- Keeps two rocking levers apart on a common fixed shaft, so that each stays under its cam.
- Shaft: 3.0 mm steel.
- Levers: steel, 2 mm thick, with round bosses 7 mm across. Their facing sides are 11.5 mm apart.
- The levers rock through about 6° and 3°, a few times a minute, and must not be pinched.
- Side load: only stray friction, well under 1 N.
- Lightly oiled, indoors. 60 a year.

All this asks for is a length, so I take drawn brass tube of 4 mm outside and 3.2 mm inside and face it to 11.4 mm. That leaves 0.1 mm between the levers, enough that they are never pinched and too little for one to wander off its cam.

The tube's bore is used as drawn. With 0.2 mm over the shaft it slides on freely, and nothing depends on it being centred.

The thin wall helps. The end faces rub on the levers at a mean radius of 1.8 mm, where a collar as wide as the bosses would rub further out and drag more. Brass against the steel levers does not gall. With under 1 N on 4.5 mm² of end face, wear is no concern.

The part in OpenSCAD (millimetres):

```openscad
// Middle spacer.

$fn = 96;

RUN = 0.05;
LOOSE = 0.1;
LEG_X = 12;
ROD_OFFSET = 2.3;
ROD_X_NECK = -LEG_X + ROD_OFFSET;
ROD_X_LEFT = LEG_X - ROD_OFFSET;
LINK_T = 2;
ROD_PIN_HALF = 1.9;
// middle planes
LEVER_X_NECK = ROD_X_NECK + (ROD_PIN_HALF + RUN + LINK_T / 2);
LEVER_X_LEFT = ROD_X_LEFT - (ROD_PIN_HALF + RUN + LINK_T / 2);
SPACER_D = 4;
SPACER_BORE = 3.2;
diameter = SPACER_D;
length = LEVER_X_LEFT - LEVER_X_NECK - LINK_T - LOOSE;
bore = SPACER_BORE;
eps = 0.01;

difference() {
    cylinder(d = diameter, h = length);
    translate([0, 0, -eps])
        cylinder(d = bore, h = length + 2 * eps);
}
```
